On a pallet truck's base plate, something must hold up the steering handle's swivel and carry the electronics; 500 are needed a year. The swivel's top plate lies 311 mm above the base; under it hangs an 80 mm housing, and a 62 mm square gearmotor with an 80 mm round foot stands on the base 5 mm behind the swivel axis. A person pulls the handle with 300 N, 826 mm above the base.

Heights are from the base to each unit's centre. On the truck's right-hand side, 20 mm behind the axis, go a fuse box (28; two M5, 84 apart), contactor (78; two M5, 72 apart) and steering drive (163; M5, 72 x 92). On the left go an inverter (88; M5, 80 x 136) and horn (198; two M5, 60 apart). In front go a board (78; M3, 120 x 110) and safety controller (263; M5, 110 x 52). The drives must shed heat, and cables must pass inward.

Three faces are wanted for units, and a hollow for the gearmotor and swivel housing. A U of 6 mm S235, open to the rear, gives both from one laser-cut blank with two bends. It is 170 mm wide and 124 deep outside, so the 80 mm housing clears the front wall by 3 mm.

The pull makes 300 N x 0.826 m = 248 N m at the base. The U's section modulus there is about 46,000 mm3, so bending is only some 5 MPa. The thickness serves the screws instead: M5 threads get 6 mm of steel, and no nuts are needed inside, where the gearmotor blocks the hand. The same steel spreads the drives' heat.

Cables pass through an 84 x 40 mm window in front, between board and safety controller, and through a 50 x 32 mm window in each side. Their corners are rounded to 15 mm. The U is welded to the base and to the top plate, then powder-coated.

The part in build123d (millimetres):

```python
"""Stand. Heights z are from the floor: the base's top is at 307. The truck's front is toward -y, its right toward -x, and the swivel axis stands at x = 0, y = -115."""

from functools import cache
from math import radians, sin, tan
from build123d import *

EDGE_BREAK = 0.3  # plates too long for the tumbler have their cut edges brushed off so far, by hand, before they are bent and welded
DOWN = (0, 0, -1)
ASTERN = (0, 1, 0)


def grid(xs, ys):
    return [(x, y) for x in xs for y in ys]


def both(half):
    """The corners of a symmetric outline, from those of its +x half."""
    return [*half, *((-p[0], *p[1:]) for p in reversed(half))]


def path_edges(corners, closed):
    """Lines through corners (x, y) or (x, y, radius), with an arc at each radius."""
    points, runs = [Vector(*c[:2]) for c in corners], []
    for k, (corner, p) in enumerate(zip(corners, points)):
        if len(corner) < 3 or not corner[2]:
            runs.append([p])
            continue
        a, b = (points[k - 1] - p).normalized(), (points[(k + 1) % len(points)] - p).normalized()
        half = radians(a.get_angle(b)) / 2
        runs.append([p + a * (corner[2] / tan(half)), p + (a + b).normalized() * (corner[2] / sin(half) - corner[2]), p + b * (corner[2] / tan(half))])
    edges = []
    for k, run in enumerate(runs):
        if len(run) == 3:
            edges.append(Edge.make_three_point_arc(*run))
        if (closed or k < len(runs) - 1) and (run[-1] - (ahead := runs[(k + 1) % len(runs)][0])).length > 1e-6:
            edges.append(Edge.make_line(run[-1], ahead))
    return edges


def outline(corners):
    """A face that looks up, inside corners (x, y) or (x, y, radius)."""
    if sum(a[0] * b[1] - b[0] * a[1] for a, b in zip(corners, [*corners[1:], corners[0]])) < 0:
        corners = corners[::-1]
    return Face(Wire(path_edges(corners, True)))


def pane(x0, x1, y0, y1, r=0):
    return outline([(x0, y0, r), (x1, y0, r), (x1, y1, r), (x0, y1, r)])


def beside(line, gap):
    """The line of corners (x, y, radius) moved to its left by gap."""
    points, out = [Vector(*c[:2]) for c in line], []
    ways = [(b - a).normalized() for a, b in zip(points, points[1:])]
    for corner, p, a, b in zip(line, points, [ways[0], *ways], [*ways, ways[-1]]):
        q = p + Vector(-(a + b).Y, (a + b).X) * (gap / (1 + a.dot(b)))
        out.append((q.X, q.Y, *([corner[2] - gap * (1 if a.cross(b).Z > 0 else -1)] if len(corner) > 2 else [])))
    return out


def strip(line, t):
    """The section of a bent sheet that lies to the left of the line."""
    return outline([*line, *beside(line, t)[::-1]])


def drill(d, depth, mouths, way=DOWN, mode=Mode.SUBTRACT):
    """Holes of that depth, from their mouths along way."""
    with Locations(*(Plane(mouth, z_dir=way) for mouth in mouths)):
        Cylinder(d / 2, depth, align=(Align.CENTER, Align.CENTER, Align.MIN), mode=mode)


def prism(face, start, end, plane=Plane.XY, mode=Mode.ADD):
    """The face, drawn on plane, extruded between two heights above that plane."""
    extrude(plane.offset(start) * face, end - start, dir=plane.z_dir, mode=mode)


def window(face, start=-1, end=30, plane=Plane.XY):
    prism(face, start, end, plane, Mode.SUBTRACT)


def corners_of(part):
    """Each edge, with the normals of the two faces that meet there."""
    normals = {}
    for face in part.faces():
        for edge in face.edges():
            normals.setdefault(edge, []).append(face.normal_at(edge @ 0.5))
    return [(edge, *pair) for edge, pair in normals.items() if len(pair) == 2]


def break_edges(part, t, size):
    """Chamfers the cut edges on both faces of a plate t thick, but not those of screw holes, which are 12 across at most."""
    if size:
        square = [edge for edge, a, b in corners_of(part) if a.get_angle(b) > 80]
        chamfer([e for e in square if (e.length > 40 if e.is_closed else abs(e.length - t) > 0.01)], size)


BRIDGE_Z, BRIDGE_T = 287, 20
BRIDGE_TOP = BRIDGE_Z + BRIDGE_T
STAND_X = 85
STAND_FRONT = -164
STAND_BACK = -40
STAND_TOP = 618
STAND_T = 6
UNIT_Y, UNIT_PLACES = -95, ((1, 395), (-1, 470), (-1, 385), (1, 505), (-1, 335))  # inverter, steering drive, contactor, horn, fuse box: flank and height
UNIT_SCREWS = [tuple(grid((-y, y), zs)) for y, zs in ((40, (-68, 68)), (36, (-46, 46)), (36, (0,)), (30, (0,)), (42, (0,)))]
CONTROLLER_Z = 385
CONTROLLER_SCREWS = grid((-60, 60), (-55, 55))
SAFETY_Z, SAFETY_SCREWS = 570, grid((-55, 55), (-26, 26))  # the safety controller, above the board


@cache
def make_stand(brushed=EDGE_BREAK):
    """Carries the turret above, and the drives on its walls, which cool them"""
    with BuildPart() as p:
        prism(strip(both([(STAND_X, STAND_BACK), (STAND_X, STAND_FRONT, 14)])[::-1], STAND_T), BRIDGE_TOP, STAND_TOP)
        for (s, z), screws in zip(UNIT_PLACES, UNIT_SCREWS):
            drill(5, STAND_T, [(s * STAND_X, UNIT_Y + a, z + b) for a, b in screws], (-s, 0, 0))
        drill(3, STAND_T, [(x, STAND_FRONT, CONTROLLER_Z + z) for x, z in CONTROLLER_SCREWS], ASTERN)
        drill(5, STAND_T, [(x, STAND_FRONT, SAFETY_Z + z) for x, z in SAFETY_SCREWS], ASTERN)
        window(pane(-42, 42, 478, 518, 15), -STAND_FRONT - 10, -STAND_FRONT + 1, Plane.XZ)  # cable ways
        window(pane(-120, -70, 530, 562, 15), -STAND_X - 1, STAND_X + 1, Plane.YZ)
        break_edges(p.part, STAND_T, brushed)
    return p.part


result = make_stand()
```
